A 13 kg welding carriage is lifted by a single grip that sticks out forward from one upright, and this upright is the part wanted, 300 a year. It stands on a 5 mm steel deck and holds the grip's steel core, a 12 mm spigot 24.5 mm long with an M4 cross thread 12.5 mm behind its shoulder, with the grip's axis 179 mm above the deck. On the way up it passes through a 17.5 × 26.5 mm opening in a control box's roof, longer side along the grip, and a jerk puts 260 N upward on the grip, 52.5 mm in front of the upright.

The roof opening allows a bar of 16 × 25 mm, and the deeper side belongs along the grip, where the bending is. The moment at the post's middle is 260 × 65 mm = 16.9 N m. On that section it makes 10 MPa, so aluminium is ample and saves weight.

The 12 mm bore runs the full 25 mm depth to give the spigot length. It leaves 2 mm of wall on each side. The spigot's tilt loads the front half with about 1.1 kN, carried by some 48 mm² of wall, or roughly 24 MPa. A 4.5 mm hole from one side lets an M4 screw lock the spigot.

Two M5 threads in the foot, 14 mm apart along the grip's line, take screws from under the deck. The front one sees about 960 N, well within an M5.

It is milled from flat bar. The top ends 10 mm above the grip's axis with 6 mm corner radii, since hands come close to it.

CAD program (OpenSCAD, mm):

```openscad
// Handle post.

$fn = 96;

LEAD_IN = 0.5;
BODY_Z1 = 52;
DECK_T = 5;
DECK_Z = BODY_Z1 + DECK_T;
GRIP_Z = 236;
SPIGOT_D = 12;
HANDLE_POST = [16, 25];
POST_SCREW = 7;
M4_CLEARANCE = 4.5;
M5_PITCH = 0.8;  // ISO coarse

width = HANDLE_POST[0];
depth = HANDLE_POST[1];
height = GRIP_Z - DECK_Z;
top_radius = 6;
eps = 0.01;


// The hole cutters start at the origin and sink along +Z.

// A through bore with both edges broken.
module reamed(d, depth, edge = LEAD_IN) {
    rotate_extrude()
        polygon([
            [0, -eps],
            [d / 2 + edge, -eps],
            [d / 2 + edge, 0],
            [d / 2, edge],
            [d / 2, depth - edge],
            [d / 2 + edge, depth],
            [d / 2 + edge, depth + eps],
            [0, depth + eps]
        ]);
}

// A blind threaded hole: thread diameter, then the tap drill and its point.
module tapped(d, pitch, depth) {
    core = d - pitch;
    floor_z = depth + 2 * pitch;
    rotate_extrude()
        polygon([
            [0, -eps],
            [d / 2, -eps],
            [d / 2, depth],
            [core / 2, depth],
            [core / 2, floor_z],
            [0, floor_z + 0.3 * core]
        ]);
}

module outline() {
    top = height + 10;
    hull() {
        translate([-width / 2, 0])
            square([width, top - top_radius]);
        for (s = [-1, 1])
            translate([s * (width / 2 - top_radius), top - top_radius])
                circle(r = top_radius);
    }
}


difference() {
    rotate([90, 0, 0])
        linear_extrude(height = depth, center = true)
            outline();

    translate([0, -depth / 2, height])
        rotate([-90, 0, 0])
            reamed(SPIGOT_D, depth);

    translate([width / 2 + eps, 0, height])
        rotate([0, -90, 0])
            cylinder(d = M4_CLEARANCE, h = width / 2 + eps);

    for (s = [-1, 1])
        translate([0, s * POST_SCREW, 0])
            tapped(5, M5_PITCH, 13);
}
```
